What's wanted is a removable cover over the electronics bay at a carrier's tail, 100 a year. x is forward, y left, z up from the ground.

The bay's side walls end at z 553, with outer faces at y ±185; foam wedges 13 high and 6.5 wide lie on their inner edges. A wall closes the bay at x -270. At the rear a console ends at x -898, z 553, 292 mm wide across its flat face, with 45° corners running to (-867, ±177). Sloping caps on these corners close the space between the lid's tail and its sides. Ahead of the console a plate closes the bay at x -858, and its top flange lies at z 583, under the lid. Supports with M6 threads stand at z 583: (-538, ±122) and (-281, ±80).

The deck turns overhead and needs everything below z 605. Rain runs off the deck on to this cover, and the bay must stay free of splashes. Mechanics take it off often.

Water has to run off and the foam has to be squeezed, and one shape does both. The lid slopes at 45° along its sides, so it sheds rain outward and its underside presses the wedges as the screws go down.

I use 2 mm S235 sheet, laser-cut, bent five times and powder coated. Four bends run lengthwise, the fifth slopes the tail down over the console. The bends also stiffen the sheet.

The flat top lies at z 585, straight on the supports, and button-head screws add about 3 mm, well under the deck. Toward the rear the sides turn down outside the walls with 0.5 mm play. They reach z 444 at the tail and taper away by x -720, so they cover the joint with the console and guide the lid into place. Four M6 screws hold it.

The front joint needs a seal too. An edge 1 mm short of the wall, with nothing between, lets rain from the level top run into the bay. So the lid ends at x -273, and I ask the wall's designer for a closed-cell foam strip, 5 mm thick and 15 mm wide, glued to the wall along that edge. Between the lid's slopes it stands from z 583 up, because the front supports reach the wall. Down the slopes it lies lower and ends on the side walls, where it covers the wedges' front ends. The wedges must be cut 3 mm shorter there, to x -275.

The lid must be set down about 3 mm too far back, clear of the strip. The wedges hold it up at first, so its front is pressed on to the supports, pushed forward until the holes meet the threads, and held there until the front screws grip. Its edge then squeezes the strip to 3 mm and doesn't drag it down. To come off, the lid is drawn back before it is lifted.

The part in build123d (millimetres):

```python
"""Rear lid. Chamfered along both sides and across the tail, with a skirt outside each wall."""

from build123d import *

CLEAR = {3: 3.4, 4: 4.5, 5: 5.5, 6: 6.6, 8: 9, 10: 11, 12: 13.5, 20: 22}  # ISO 273 clearance holes
TUNNEL_Y = 177
WALL_T = 8
WALL_Y = TUNNEL_Y + WALL_T
PEDESTAL_X = (-270, 80)
LID_TOP, LID_T, LID_FLAT, LID_SKIRT = 585, 2, 158, (-720, 444)
LID_POSTS, LID_LEDGE_X, LEDGE_SCREWS = ((-538, -122), (-538, 122)), -281, 160
CONSOLE_X = -898
CONSOLE_FACE = 146
CONSOLE_CORNER = CONSOLE_X + TUNNEL_Y - CONSOLE_FACE


def outline(*corners):
    """A closed outline through (u, v) corners; a third number rounds that corner."""
    way = 1 if sum(a[0] * b[1] - a[1] * b[0] for a, b in zip(corners, corners[1:] + corners[:1])) > 0 else -1
    with BuildSketch() as sketch:
        Polygon(*[c[:2] for c in corners[::way]], align=None)
        for u, v, *radius in corners:
            if radius:
                fillet(sketch.vertices().sort_by_distance((u, v, 0))[0], radius[0])
    return sketch.sketch


def bent(corners, t, r):
    """The section of a sheet of thickness t that lies left of the line through corners, bent with inside radius r."""
    points = [Vector(c) for c in corners]
    lefts = [(b - a).normalized().rotate(Axis.Z, 90) for a, b in zip(points, points[1:])]
    near, far = [], []
    for p, a, b in zip(points, lefts[:1] + lefts, lefts + lefts[-1:]):
        q, turn = p + (a + b) * (t / (1 + a.dot(b))), a.cross(b).Z
        radii = ((), ()) if abs(turn) < 1e-9 else ((r + t,), (r,)) if turn > 0 else ((r,), (r + t,))
        near.append((p.X, p.Y, *radii[0]))
        far.append((q.X, q.Y, *radii[1]))
    return outline(*near, *far[::-1])


def grid(centre, span):
    """The corners of a pattern of screws; a span of 1 gives a single row."""
    return [(centre[0] + u, centre[1] + v) for u in ((0,) if span[0] == 1 else (-span[0] / 2, span[0] / 2))
            for v in ((0,) if span[1] == 1 else (-span[1] / 2, span[1] / 2))]


def drill(points, d, plane=Plane.XY, depth=None):
    """Holes through the piece being built, square to plane; with depth, only that far to either side of it."""
    with BuildSketch(plane) as holes:
        with Locations(*points):
            Circle(d / 2)
    extrude(holes.sketch, amount=depth or 2000, both=True, mode=Mode.SUBTRACT)


LID_SCREWS = [*LID_POSTS, *grid((LID_LEDGE_X, 0), (1, LEDGE_SCREWS))]

wide, back, front = WALL_Y + 0.5 + LID_T, CONSOLE_CORNER + 2, PEDESTAL_X[0] - 3  # the front edge squeezes the wall's foam strip from 5 to 3
eave, (skirt_x, skirt_z) = LID_TOP - (wide - LID_FLAT), LID_SKIRT
side = [(wide, skirt_z), (wide, eave), (LID_FLAT, LID_TOP)]
with BuildPart() as lid:
    extrude(Plane.YZ.offset(back) * bent([*side, *[(-y, z) for y, z in side[::-1]]], LID_T, 2), amount=front - back, dir=(1, 0, 0))
    extrude(Plane.XZ * outline((back + 14, skirt_z), (front, skirt_z), (front, eave - 4), (skirt_x, eave - 4), (skirt_x, eave - 12)), amount=wide, both=True, mode=Mode.SUBTRACT)
    for s in (-1, 1):  # ahead of the skirts the chamfers end square, above the bend
        with Locations(Location((skirt_x, s * wide, eave), (-s * 45, 0, 0))):
            Box(front - skirt_x, 6, 20, align=(Align.MIN, Align.CENTER, Align.CENTER), mode=Mode.SUBTRACT)
    extrude(Plane.XZ * bent([(back + 10, LID_TOP), (back - 4, LID_TOP), (CONSOLE_X, LID_TOP + CONSOLE_X - back + 4)], LID_T, 2), amount=CONSOLE_FACE, both=True)
    drill(LID_SCREWS, CLEAR[6])

result = lid.part
```
